- Fixed body of a folding cabinet handle, outdoors, -30 to 70 °C; 50,000 a year.
- Datum: spindle axis, door's outer face; y up, z out.
- Door 1.2 to 4 thick; openings, corners R4: 37.5 x 37.5 at y 0; 37.5 x 43 at y -105.5.
- Foam frames round both: 50 square, 3 wide, 2 thick; squeeze 25 to 40%.
- Spindle: journal 16.4 tapering to 16 at z -15.2, with an O-ring at z -6 that seals in the bore. Its lug (10 wide, square-ended 14.9 from the axis, z 3.6 to 8) must stop at ±90° under 10 Nm. The lifted lever's heel sweeps at z 8.
- Folded lever: 31 wide, tip at y -140. Its lock carrier rests at z 14 and reaches through the lower opening.
- The lever's catch, at x -12.35, pulls outwards on a ledge at y -115.7, z 0, with 121 N.
- Padlock eye at y -59.2, seated at z 8: foot 16.4 x 5 with a 9 mm round; M5 screw from behind; 500 N outwards.
- Screws 3.5 x 16 from behind at x ±14.75, y ±14.75, -88 and -123. The upper four clamp a rear plate to the door's back, the lower four a cap, whose screw seats lie 11 behind the door's back.

So many seats in one body call for moulding, and PA6-GF30 is stiff and, in a UV-stabilised grade, needs no paint outdoors. The mould parts at the door's face.

The trough is 32.8 wide at its top, which leaves about 0.8 beside the lever. Its floor is 3 thick. Behind it the flanks are cored out and ribbed, so that they are not solid blocks.

Posts of 7.4 take the screws and stand in the corners of the openings with 0.3 of play a side, so they also locate the dish. The gasket grooves are 1.4 deep: 30% squeeze.

The bore tapers with the journal and keeps 0.2 of play. Each stop meets the lug with 10,000/13.4 = 746 N, so it is braced against the post behind it. It ends at z 7.5, under the heel.

The catch's ledge is the edge of the well in the floor, so the mould forms it without a slide. The eye sits in a keyed socket on a pedestal, with 2.8 of plastic under its screw's washer: 500/(π x 10 x 2.8) = 6 MPa in shear.

The model, in CadQuery:

```python
"""Dish."""

import cadquery as cq
from math import asin, degrees, radians, tan

DRAFT, FINE_DRAFT, WALL = 1, 0.6, 2.2
DISH_L, DISH_W, DISH_R = 163, 54, 4.5
TOP, FOOT = DISH_W / 2, DISH_W / 2 - DISH_L
BOW, CREST = 2000, -98  # rim and lever are bowed: the radius, and where they stand highest
RIM = [(0, 22.1), (18.3, 22.1), (20.7, 20.3), (22, 17), (22.1, 13), (0, 13)]  # half section at the crest
RIM_END, OVER_RIM, NOTCH_Z = -117.5, 23, 16.2
FLANK = [(0, 0, DISH_W / 2, TOP, FOOT, DISH_R, DISH_R, 0.6),
         (5, 0, 26.8, 26.8, -135.8, 4.4, 4.4, 0.9),
         (12.5, 0.5, 24.6, 23.8, -135.7, 15.5, 12, 0.9),
         (18.3, 1.2, 20.8, 20.6, -135.4, 20.5, 20, 0.7)]
SIDE_PANEL = [(20, -3.7), (20, -112), (28, -121.7), (28, 14.8)]
TOP_PANEL, TOP_PANEL_R = [(15.2, 28), (-15.2, 28), (-7, 21.2), (7, 21.2)], 23
TROUGH_W, TROUGH_END, TROUGH_R, FLOOR = 32.8, -133.3, 11, 3
HUB_D, HUB_END, BORE = 23.6, -15.2, 16.2
HOLLOW = [(0, 0, 23.6, 23.6, -134, 2, 2, 0),
          (4.5, 0, 23.4, 23.4, -133.9, 2.5, 2.5, 0),
          (10.5, 0.5, 22, 21.6, -133.7, 13, 9, 0),
          (14.8, 1.2, 19.9, 19.8, -133.5, 19, 16, 0)]
OVER_HOLLOW, FLANK_RIBS, REST_Y = 18, (-43, -63, -106), -128.4
DOOR_GAP, CAP_Y = 1, -105.5
POST_D, POST_X, CAP_POST_Y, POST_TOP, CAP_POST_END = 7.4, 14.75, 17.5, 13, -12
HEAD_POSTS, TROUGH_POSTS = ([(sx * POST_X, sy * POST_X) for sx in (1, -1)] for sy in (1, -1))
CAP_WELLS = [(sx * POST_X, sy * CAP_POST_Y) for sx in (1, -1) for sy in (1, -1)]
CAP_POSTS = [(x, CAP_Y + y) for x, y in CAP_WELLS]
FIX_PILOT = 2.8
GASKET = 50
GASKET_WEB = 3
GASKET_R = 2.5
GASKET_INNER_R = 1.5
GROOVE_DEPTH = 1.4
GROOVE_PLAY = 0.15
PIN_Z = 16.5
RIB_T = 1.4
M5_HOLE = 5.5
FLANGE_Z = 14
TAIL_Z = -10
LEDGE_Y = -115.7
WELL, WELL_DRAFT = [(24.6, -110, -84.9, 11.5), (32, LEDGE_Y - 0.55, -91.2, 1.2), (20.6, -128, -110, 2)], 8
BAFFLE_X, BAFFLE_Y = 9.9, -121.5  # webs on the lower posts, which screen the catch's barb from the open lower end of the well
EYE_Y = -59.2
EYE_W = 16.4
EYE_T = 5
EYE_SEAT = 8
ROOT_D = 9
PEDESTAL_W, PEDESTAL_L, PEDESTAL_TOP, EYE_SCREW_SEAT = 15.6, 21, 11, 5.2
DISC_TOP = 8
STOP_W = 10
STOP_X = 11.9
STOP_T, STOP_BRACE, STOP_TOP, STOP_R = 3.5, 8, DISC_TOP - 0.5, 0.5


def lean(depth, angle=DRAFT):
    return depth * tan(radians(angle))


def front(z, y=0):
    return cq.Workplane("XY", origin=(0, y, z))


def rear(z):
    """A plane that faces into the cabinet, y still up."""
    return cq.Workplane(cq.Plane((0, 0, z), (-1, 0, 0), (0, 0, -1)))


def rounded(width, height, radius):
    return cq.Sketch().rect(width, height).vertices().fillet(radius).reset()


def oblong(plane, width, y0, y1, radius):
    return plane.placeSketch(rounded(width, y1 - y0, radius).moved(cq.Location((0, (y0 + y1) / 2, 0))))


def tongue(plane, width, end, radius):
    """Round about the spindle, with rounded corners at the lower end."""
    half = width / 2
    return (
        plane.moveTo(half, 0)
        .threePointArc((0, half), (-half, 0))
        .lineTo(-half, end + radius)
        .tangentArcPoint((-half + radius, end), relative=False)
        .lineTo(half - radius, end)
        .tangentArcPoint((half, end + radius), relative=False)
        .close()
    )


def gasket_frames(plane, play, depth, taper=0):
    """The frames of both gaskets, thinner with depth if drafted."""
    outer, inner = GASKET + 2 * play, GASKET - 2 * (GASKET_WEB + play)
    opening = plane.placeSketch(rounded(inner, inner, GASKET_INNER_R)).extrude(depth, taper=-taper)
    frame = plane.placeSketch(rounded(outer, outer, GASKET_R + play)).extrude(depth, taper=taper).cut(opening)
    return frame.union(frame.translate((0, CAP_Y, 0)))


def pegs(plane, places, d, length, taper=DRAFT):
    """Drafted round bosses or holes."""
    return plane.pushPoints(places).circle(d / 2).extrude(length, taper=taper)


def bowed(section, end):
    """A half section, swept along the bow from the spindle to end, and turned half round at both ends."""
    axis = (0, CREST, PIN_Z - BOW), (-1, CREST, PIN_Z - BOW)
    upright = (0, CREST, 0), (0, CREST, 1)
    head, foot = (degrees(asin((y - CREST) / BOW)) for y in (0, end))
    right = section[1:-1]
    left = [(-x, z) for x, z in reversed(right)]
    middle = (
        cq.Workplane("XZ", origin=(0, CREST, 0))
        .polyline(right + left).close()
        .revolve(head - foot, (0, PIN_Z - BOW), (-1, PIN_Z - BOW))
        .rotate(*axis, foot)
    )
    turned = cq.Workplane("XZ", origin=(0, CREST, 0)).polyline(section).close().revolve(180, (0, 0), (0, 1))
    return middle.union(turned.rotate(*axis, head)).union(turned.rotate(*upright, 180).rotate(*axis, foot))


def lofted(rows, sunk=False):
    """A straight skirt between the first two rows, and a curved flank through the rest."""
    wires = []
    for z, tilt, half, top, foot, top_r, foot_r, depth in rows:
        less = depth if sunk else 0
        row = (
            cq.Sketch()
            .rect(2 * (half - less), top - foot - 2 * less)
            .vertices(">Y").fillet(top_r - less).reset()
            .vertices("<Y").fillet(foot_r - less).reset()
        )
        wires.append(row.wires().val().moved(cq.Location((0, (top + foot) / 2, z), (-tilt, 0, 0))))
    skirt = cq.Solid.makeLoft(wires[:2], True)
    flank = cq.Solid.makeLoft(wires[1:])
    return cq.Workplane(obj=skirt).union(cq.Workplane(obj=flank))


def dish_hollow():
    """The pockets in the dish's back: they leave the trough's wall, the gaskets' seats, ribs and screw bosses."""
    depth = OVER_HOLLOW + 1
    trough_wall = tongue(rear(OVER_HOLLOW), TROUGH_W + 2 * WALL, TROUGH_END - WALL, TROUGH_R + WALL)
    ribs = rear(OVER_HOLLOW).pushPoints([(0, y) for y in FLANK_RIBS]).rect(DISH_W, WALL)
    return (
        lofted(HOLLOW)
        .cut(trough_wall.extrude(depth, taper=DRAFT))
        .cut(gasket_frames(rear(OVER_HOLLOW), lean(OVER_HOLLOW, FINE_DRAFT) + 0.05, depth, FINE_DRAFT))
        .cut(ribs.extrude(depth, taper=FINE_DRAFT))
        .cut(pegs(rear(OVER_HOLLOW), HEAD_POSTS, POST_D + 1, depth))
    )


def panel(points):
    """A sharp-cornered prism on the points at z = -1, which widens towards the front."""
    return (
        rear(OVER_RIM - 1)
        .polyline(points).close()
        .offset2D(lean(OVER_RIM), "intersection")
        .extrude(OVER_RIM, taper=DRAFT)
    )


panels = (
    panel(TOP_PANEL)
    .cut(front(-1).circle(TOP_PANEL_R).extrude(OVER_RIM, taper=DRAFT))
    .union(panel(SIDE_PANEL).mirror("YZ", union=True))
    .cut(lofted(FLANK, sunk=True))
)

below_foot = front(0, FOOT + 0.9 - 10).box(2 * DISH_W, 10, 100, centered=(True, False, True))
dish = lofted(FLANK).cut(panels).union(bowed(RIM, RIM_END).cut(below_foot))

# the notch for the lever's tip, and the trough
notch = oblong(rear(OVER_RIM), TROUGH_W, FOOT - 10, RIM_END, 1).extrude(OVER_RIM - NOTCH_Z, taper=DRAFT)
trough = (
    tongue(rear(OVER_RIM), TROUGH_W, TROUGH_END, TROUGH_R)
    .extrude(OVER_RIM - FLOOR, taper=DRAFT)
    .faces("<Z").edges().fillet(0.6)
)
dish = dish.cut(notch).cut(trough)

# the back: pockets, and grooves for the gaskets
dish = dish.cut(dish_hollow()).cut(gasket_frames(front(0), GROOVE_PLAY, GROOVE_DEPTH))

# the lever's rest, close to the catch
rest = front(FLOOR, (REST_Y + TROUGH_END - 0.5) / 2).rect(WALL, REST_Y - TROUGH_END + 0.5)
dish = dish.union(rest.extrude(FLANGE_Z - FLOOR, taper=DRAFT))

# the spindle's two stops, each braced against the screw post behind it and rounded at the root of its face
stop_y = lean(DISC_TOP - FLOOR) - STOP_W / 2
stops = (
    front(FLOOR)
    .polyline([
        (STOP_X, stop_y),
        (STOP_X, stop_y - STOP_BRACE),
        (STOP_X + WALL, stop_y - STOP_BRACE),
        (STOP_X + WALL, stop_y - STOP_T),
        (STOP_X + 2 * WALL, stop_y - STOP_T),
        (STOP_X + 2 * WALL, stop_y),
    ])
    .close()
    .extrude(STOP_TOP - FLOOR, taper=DRAFT)
    .mirror("YZ", union=True)
)
stop_roots = cq.selectors.BoxSelector(
    (-STOP_X - 2 * WALL, stop_y - 0.05, FLOOR - 0.05), (STOP_X + 2 * WALL, stop_y + 0.05, FLOOR + 0.05)
)
dish = dish.union(stops).edges(stop_roots).fillet(STOP_R)

# pedestal: a socket keys the eye, and its screw is reached from behind only
pedestal = front(FLOOR, EYE_Y).placeSketch(rounded(PEDESTAL_W, PEDESTAL_L, 6))
eye_root = front(EYE_SEAT, EYE_Y).circle((ROOT_D + 0.5) / 2)
eye_key = front(EYE_SEAT, EYE_Y).placeSketch(rounded(EYE_T + 0.5, EYE_W + 0.5, 1.5))
screw_access = front(0, EYE_Y).slot2D(PEDESTAL_L - 2 * WALL, PEDESTAL_W - 2 * WALL, 90)
dish = (
    dish.union(pedestal.extrude(PEDESTAL_TOP - FLOOR, taper=DRAFT))
    .cut(eye_root.extrude(PEDESTAL_TOP - EYE_SEAT))
    .cut(eye_key.extrude(PEDESTAL_TOP - EYE_SEAT))
    .cut(screw_access.extrude(EYE_SCREW_SEAT, taper=DRAFT))
    .cut(front(0, EYE_Y).circle(M5_HOLE / 2).extrude(EYE_SEAT))
)

# well for the cylinder: its shoulder is the catch's ledge
for opening in WELL:
    dish = dish.cut(oblong(rear(FLOOR + 1), *opening).extrude(FLOOR + 1, taper=WELL_DRAFT))
# lead-in for the barb
dish = dish.cut(oblong(rear(FLOOR), WELL[1][0] - 2, LEDGE_Y - 1, LEDGE_Y + 3, 1).extrude(1, taper=40))
baffles = rear(0).pushPoints([(sx * (BAFFLE_X + WALL / 2), BAFFLE_Y) for sx in (1, -1)]).rect(WALL, RIB_T)
dish = dish.union(baffles.extrude(-TAIL_Z, taper=FINE_DRAFT))

# hub, with a lead-in for the O-ring
dish = (
    dish.union(pegs(rear(0), [(0, 0)], HUB_D, -HUB_END, FINE_DRAFT))
    .edges(cq.selectors.BoxSelector((-0.5, -0.5, -0.1), (0.5, 0.5, 0.1))).fillet(1)
    .cut(pegs(rear(FLOOR), [(0, 0)], BORE + 2 * lean(FLOOR - HUB_END, FINE_DRAFT), FLOOR - HUB_END, FINE_DRAFT))
    .cut(pegs(rear(FLOOR), [(0, 0)], BORE + 1.2, 1, 30))
)

# screw posts, which set the dish in the corners of the door's cut-outs
dish = dish.union(pegs(front(FLOOR), TROUGH_POSTS, POST_D, POST_TOP - FLOOR))
for posts, end, depth in ((HEAD_POSTS, -DOOR_GAP, 15), (TROUGH_POSTS, -DOOR_GAP, 12.3), (CAP_POSTS, CAP_POST_END, 13.3)):
    dish = dish.union(pegs(rear(0), posts, POST_D, -end))
    dish = dish.cut(pegs(front(end), posts, FIX_PILOT, depth, FINE_DRAFT))

result = dish
```
